- A light output lever for a servo, for thin wire links, with a choice of directions and lever lengths from about 7 to 16 mm
- Fits a steel shaft with a 25-tooth spline: 90° grooves, 5.9 mm over the tips, 5.3 mm at the roots, exposed for 4.4 mm below the shaft's end
- Held by an M3 x 6 pan-head screw into the shaft's end; head 5.6 mm across
- Must clear the case, whose top is 4.4 mm below the shaft's end
- Pushed on by hand and taken off again; no play
- Servo torque 1.1 N m in work, 3.17 N m for a moment at stall
- Dust and vibration outdoors; 20,000 a year

Wire links need many small holes, which a mould gives for nothing, so this is a PA6-GF30 moulding. Four arms at right angles each have 1.4 mm holes at 7.2, 10.3, 13.4 and 16.5 mm.

The socket is 0.02 mm tight on the spline, since nylon gives enough to be pushed on. A 0.5 mm chamfer finds the shaft. The socket is 3.4 mm deep, which keeps the hub 1 mm above the case.

The arms are 3.6 mm thick and taper from 9.8 mm at the axis to 4.6 mm, following the bending moment. Stall at the outer hole means 3.17 / 0.0165 = 192 N, or about 54 MPa where an arm leaves the hub. That is acceptable for a moment, but repeated stalls need a test.

The inner hole sets the arms' thickness. Stall there means 3.17 / 0.0072 = 440 N, and a 1.4 mm wire in a 2.4 mm arm would then press with 131 MPa, where moist PA6-GF30 stands about 110 MPa, so the hole would stretch. In the 3.6 mm arms it presses with 87 MPa. They are thickened downward, which still leaves 3.5 mm between arms and case.

The screw's head sits in a 6.2 mm recess. A narrow groove round it leaves a 0.9 mm ring, thick enough for the plastic to fill.

The part in CadQuery (millimetres):

```python
"""Four-arm horn. z = 0 is the hub's lower face, toward the case; the shaft's end comes to z = 3.4."""

from math import radians, tan
import cadquery as cq

DRAFT = 0.7
SPLINE_TEETH = 25
SPLINE_ROOT_D = 5.3
HORN_HOLE_D = 3.2
SOCKET_DEPTH, SOCKET_PILOT_D, SOCKET_TIP_D, SOCKET_LEAD_IN = 3.4, 5.4, 5.96, 0.5
HORN_FIT = -0.02
HORN_H, HORN_T, HORN_HUB_D, HORN_LINK_D, HORN_ROOT_R = 6.1, 3.6, 8.8, 1.4, 0.5  # the arms are so thick that the inner holes bear stall
HORN_RECESS_D, HORN_RECESS = 6.2, 1
HORN_RING_D, HORN_GROOVE_D = 8, 9.2  # the ring round the screw's head is thickened to 0.9, so that it fills
FOUR_ARM_HOLES = (7.2, 10.3, 13.4, 16.5)
HORN_TIP = 2.8
FOUR_ARM_WIDTHS = (9.8, 4.6)


def post(d, z0, z1, draft=DRAFT):
    """A round boss or hole, d across at z0 and narrowing toward z1."""
    end_d = d - 2 * abs(z1 - z0) * tan(radians(draft))
    return cone(d, end_d, z0, z1)


def cone(d0, d1, z0, z1):
    direction = cq.Vector(0, 0, 1 if z1 > z0 else -1)
    return cq.Solid.makeCone(d0 / 2, d1 / 2, abs(z1 - z0), cq.Vector(0, 0, z0), direction)


def spline_socket(fit):
    """The socket's toothed outline, one of the spline's grooves on +x."""
    return (
        cq.Sketch()
        .circle(SOCKET_TIP_D / 2)
        .parray((SPLINE_ROOT_D + fit) / 2, 0, 360, SPLINE_TEETH)
        .polygon([(0, 0), (0.4, -0.4), (0.4, 0.4), (0, 0)], mode="s")
        .reset()
    )


def cut_socket(horn, fit):
    """The socket for the spline, from z = 0, with a chamfer that finds the shaft."""
    return (
        horn.cut(cq.Workplane("XY").placeSketch(spline_socket(fit)).extrude(SOCKET_DEPTH))
        .cut(cq.Workplane("XY").circle(SOCKET_PILOT_D / 2).extrude(SOCKET_DEPTH))
        .cut(cone(SOCKET_PILOT_D + 2 * SOCKET_LEAD_IN, SOCKET_PILOT_D - 2 * SOCKET_LEAD_IN, 0, 2 * SOCKET_LEAD_IN))
    )


def make_four_arm_horn():
    root_w, tip_w = FOUR_ARM_WIDTHS
    end_x = FOUR_ARM_HOLES[-1] + HORN_TIP
    tip_x = end_x - tip_w / 2

    # two opposite arms, crossed with the other two
    bar = (
        cq.Workplane("XY", origin=(0, 0, HORN_H - HORN_T))
        .moveTo(-tip_x, -tip_w / 2)
        .lineTo(0, -root_w / 2)
        .lineTo(tip_x, -tip_w / 2)
        .threePointArc((end_x, 0), (tip_x, tip_w / 2))
        .lineTo(0, root_w / 2)
        .lineTo(-tip_x, tip_w / 2)
        .threePointArc((-end_x, 0), (-tip_x, -tip_w / 2))
        .close()
        .extrude(HORN_T)
    )
    horn = bar.union(bar.rotate((0, 0, 0), (0, 0, 1), 90))
    inner = cq.selectors.BoxSelector((-root_w / 2, -root_w / 2, 0), (root_w / 2, root_w / 2, HORN_H))
    horn = horn.edges("|Z").edges(inner).fillet(HORN_ROOT_R)

    for radius in FOUR_ARM_HOLES:
        horn = horn.cut(
            cq.Workplane("XY").polarArray(radius, 0, 360, 4).circle(HORN_LINK_D / 2).extrude(HORN_H)
        )

    horn = (
        horn.union(post(HORN_HUB_D, HORN_H - HORN_T, 0))
        .cut(post(HORN_GROOVE_D, HORN_H, HORN_H - HORN_RECESS, draft=3))
        .union(post(HORN_RING_D, HORN_H - HORN_RECESS, HORN_H, draft=3))
        .cut(post(HORN_RECESS_D, HORN_H, HORN_H - HORN_RECESS, draft=3))
        .cut(cq.Workplane("XY").circle(HORN_HOLE_D / 2).extrude(HORN_H))
    )
    return cut_socket(horn, HORN_FIT)


result = make_four_arm_horn()
```
